- Covers a force-sensing handlebar on a surgical microscope and keeps it from being overbent.
- Datum: z = 0 at the microscope's side, z outward along the bar.
- Bar: a collar 26.4 across up to z = 8; a slim sensing waist to z = 50, with gauges and fine wires within 22 across; a seat 24 across from z = 50 to 66.
- From z = 66 a clamp 30 across turns on the bar.
- The cover may be fixed only at the outer seat. As the bar bends, its inner end must meet the collar after about 0.3 of sideways movement, and must touch nothing before.
- Handled with gloves, wiped with disinfectant.
- 240 a year.

A cover fixed at both ends would carry part of the hand's force past the gauges. This one is a tube held only at its outer end, where a 24.05 mm bore, nearly 16 long, is bonded to the bar's seat.

Its inner end hangs free round the collar. A 27 mm bore over the 26.4 mm collar leaves 0.3 mm all round, so the bar bends freely in use. Once that gap closes, the tube shares the overload and eases the bending at the gauges. But the collar can only push it sideways, so beside the collar the bar still carries nearly all the bending, and must be strong enough there without the tube. The same bore clears the gauges and their wires.

The tube does not keep disinfectant out: the 0.3 mm gap is open at the microscope's side, and liquid can creep through it to the gauges. A seal in the gap would touch the collar too early, so the gauges themselves are protected. Before the tube goes on, they, their solder joints and the holes where their wires enter the bar get a soft waterproof gauge coating that withstands the disinfectant. It stays within 22 mm across, so the tube, which goes on from the bar's outer end with its 27 mm bore first, slides over it with 2.5 mm to spare all round. The bar's seat is kept free of it, for the bond. The model below has only the tube: it doesn't yet include any strengthening the bar may need beside the collar.

The outside is 30 mm, level with the clamp beside it, which leaves a 1.5 mm wall. The tube starts 1 mm from the microscope's side and stops 0.2 mm short of the clamp, so neither rubs.

Turned from aluminium bar, both bores share one axis, which keeps the gap even. Painted outside.

The part in CadQuery (millimetres):

```python
"""Bar sleeve."""

import cadquery as cq

BODY_HALF = 43
SLEEVE_END = 122
HANDLE_D = 30

BAR_HALF_W = BODY_HALF + 13
SLEEVE_L = SLEEVE_END - BAR_HALF_W
COLLAR_D = 26.4
SLEEVE_SEAT = 24

# It goes on after the gauges have their waterproof coating, which stays within 22 across
tube = (
    cq.Workplane("XZ")
    .polyline([
        ((COLLAR_D + 0.6) / 2, 1),
        (HANDLE_D / 2, 1),
        (HANDLE_D / 2, SLEEVE_L - 0.2),
        ((SLEEVE_SEAT + 0.05) / 2, SLEEVE_L - 0.2),
        ((SLEEVE_SEAT + 0.05) / 2, SLEEVE_L - 16),
        ((COLLAR_D + 0.6) / 2, SLEEVE_L - 16),
    ])
    .close()
    .revolve(360, (0, 0, 0), (0, 1, 0))
)

# Square outside corners are chamfered; the inside corner under the seat stays sharp
tube = (
    tube.edges("%CIRCLE")
    .filter(lambda e: abs(e.Center().z - (SLEEVE_L - 16)) > 0.01 or e.radius() < COLLAR_D / 2)
    .chamfer(0.5)
)

result = tube
```
